- Grips the end of a control rod and swivels on the lever of a control surface. The grip must be released and reset with a small key to trim the aircraft.
- Datum: the lever's near face, with the axis square to it.
- Lever: plastic, 2 mm thick, with a 3.2 mm hole. It must turn freely for the life of the aircraft.
- Rod: 1.2 mm hard steel wire, crossing about 3 mm in front of the datum.
- Rod force: up to 19 N either way.
- Outdoors, often damp.
- 10,000 a year, two on each aircraft.

The clamp must be tight on the wire and loose in the lever, so the two jobs are kept apart along one turned pin. Free-cutting brass suits the small threads, and nickel plating keeps the damp off.

The journal is 3 mm in diameter and 2.3 long. A washer 5 mm across and 1 mm thick, which covers the stud's unthreaded neck, and an M2 lock nut tighten against its end, so the 2 mm lever keeps 0.3 mm of play. The wire is 3.05 mm from the shoulder and 4.2 mm from the middle of the journal, where the lever bears, so the journal bends under at most 19 x 4.2 = 80 N mm, about 30 MPa. The stud's 1.5 mm neck is thinner. When the clamp tips until shoulder and washer touch the lever on opposite sides, 4.7 mm apart, the washer's rim takes 80 / 4.7 = 17 N. At 2.5 mm from the axis that bends the neck under at most 43 N mm, about 130 MPa, and half-hard brass yields near 300 MPa. The stud is 5 mm long, enough for washer and nut with threads to spare.

The barrel is 5 mm in diameter and 8 long. A 1.3 mm cross hole takes the wire, and an M3 thread from the free end lets a set screw bite on it. That leaves 1 mm of wall round the thread.

The part in CadQuery (millimetres):

```python
"""Rod clamp. Shoulder at z = 0, journal and stud above it; a set screw in the barrel bites on the pushrod."""

import math
import cadquery as cq

HORN_T = 2
CLAMP_D = 5
CLAMP_L = 8
JOURNAL_D = 3
JOURNAL_L = HORN_T + 0.3
STUD_M = 2
STUD_L = 5
STUD_RELIEF = (1.5, 0.9)
SET_SCREW_M = 3
CLAMP_DRILL_D = 2.5
CLAMP_DRILL_L = 5.8
CLAMP_TAP_L = 5
ROD_D = 1.2
ROD_U = -4.2

r, relief, top = CLAMP_D / 2, STUD_RELIEF[0] / 2, JOURNAL_L + STUD_L
point = CLAMP_DRILL_D / 2 / math.tan(math.radians(59))

clamp = (
    cq.Workplane("XZ")
    .polyline([
        (0, CLAMP_DRILL_L + point - CLAMP_L),
        (CLAMP_DRILL_D / 2, CLAMP_DRILL_L - CLAMP_L),
        (CLAMP_DRILL_D / 2, CLAMP_TAP_L - CLAMP_L),
        (SET_SCREW_M / 2, CLAMP_TAP_L - CLAMP_L),
        (SET_SCREW_M / 2, -CLAMP_L),
        (r, -CLAMP_L),
        (r, -0.3),
        (r - 0.3, 0),
        (JOURNAL_D / 2, 0),
        (JOURNAL_D / 2, JOURNAL_L),
        (relief, JOURNAL_L),
        (relief, JOURNAL_L + STUD_RELIEF[1]),
        (STUD_M / 2, JOURNAL_L + STUD_RELIEF[1]),
        (STUD_M / 2, top - 0.3),
        (STUD_M / 2 - 0.3, top),
        (0, top),
    ])
    .close()
    .revolve(360, (0, 0, 0), (0, 1, 0))
)

rod_hole = (
    cq.Workplane("YZ", origin=(0, 0, ROD_U + JOURNAL_L / 2))
    .circle((ROD_D + 0.1) / 2)
    .extrude(CLAMP_D, both=True)
)

result = clamp.cut(rod_hole)
```
